Each outer wheel of a tracked robot leaves its axle end and nut exposed to rubble. This part covers them.

Requirements, with heights from the wheel's flat web:
- The axle stands 12 mm proud and carries an M20 thin nut, 10 high and 30 across flats.
- Four M5 threads in the web, on a 50 mm circle; the web is 13.5 thick.
- The wheel's rim surrounds the web, 108 mm across inside at its foot and 22 high.
- The track's edge lies 33 above the web; stay inside it.
- Knocks from stones and kerbs, mud, water.
- It comes off with a hand tool when the wheel is changed.
- 1,200 a year.

A round cover that takes knocks can be a thick piece of bar: S235, turned and hollowed, then counterbored for its screws on the mill.

The nut is 34.6 mm across its corners, so the pocket is 38 wide. It is 18 deep, 6 more than the axle needs. The end wall above it is 8 mm, so a blow lands on solid steel and not on the thread.

At 72 mm across and 26 high, the cap stands 4 mm beyond the rim and stays 7 inside the track's edge. The four M5 heads lie 6 mm deep in counterbores, where stones don't shear them. With 20 mm under the head, an M5 × 30 screw reaches 10 mm into the web. The holes leave 3.2 mm of wall to the pocket.

CAD program (build123d, mm):

```python
"""Hub cap. z runs outward from the track's middle, so the wheel's web, the brief's datum, is at z = 42."""

import math
from build123d import *

UP = (0, 0, 1)


def polar(radius, angle, *rest):
    return (radius * math.cos(math.radians(angle)), radius * math.sin(math.radians(angle)), *rest)


def circle_of(pcd, angles, *rest):
    return [polar(pcd / 2, a, *rest) for a in angles]


CLEAR = {3: 3.4, 4: 4.5, 5: 5.5, 6: 6.6, 8: 9, 10: 11, 12: 13.5}
CROSS = (45, 135, 225, 315)
WEB_Z = 42
CAP_Z = 68
HUB_CAP_PCD = 50
UNDER_TOP = (Align.CENTER, Align.CENTER, Align.MAX)
CUT = Mode.SUBTRACT


def outline(plane, *corners):
    """A polygon on the plane; a corner (u, v, r) is rounded."""
    with BuildSketch(plane) as sketch:
        Polygon(*[c[:2] for c in corners], align=None)
        for u, v, radius in (c for c in corners if len(c) == 3):
            fillet(sketch.vertices().sort_by_distance((u, v, 0))[0], radius)
    return sketch.sketch


def section(*corners):
    """Half the section of a round piece, by (diameter, z); a corner (d, z, c) is chamfered."""
    spots, points = [Vector(c[0] / 2, c[1]) for c in corners], []
    for k, (corner, spot) in enumerate(zip(corners, spots)):
        neighbours = (spots[k - 1], spots[(k + 1) % len(spots)])
        points += [spot + (n - spot).normalized() * corner[2] for n in neighbours] if len(corner) == 3 else [spot]
    return outline(Plane.XZ, *[(p.X, p.Y) for p in points])


def mouths(points, out):
    return Locations(*[Plane(origin=p, z_dir=out).location for p in points])


def drill(points, out, d, depth, sink=0):
    """Holes from faces that look along out; sink is the diameter of a 90 degree countersink or lead-in."""
    with mouths(points, out):
        Cylinder(d / 2, depth, align=UNDER_TOP, mode=CUT)
        if sink:
            Cone(d / 2, sink / 2, (sink - d) / 2, align=UNDER_TOP, mode=CUT)


def counterbore(points, out, size, depth, sunk):
    """For ISO 4762 screws."""
    drill(points, out, CLEAR[size], depth)
    drill(points, out, 1.5 * size + 2, sunk)


d = 72
room = 38
pcd = HUB_CAP_PCD
screw = 5

with BuildPart() as part:
    revolve(section((0, CAP_Z - 8), (room, CAP_Z - 8), (room, WEB_Z, 0.5), (d, WEB_Z, 0.5), (d, CAP_Z, 1.5), (0, CAP_Z)), Axis.Z)
    counterbore(circle_of(pcd, CROSS, CAP_Z), UP, screw, CAP_Z - WEB_Z, 6)

result = part.part
```
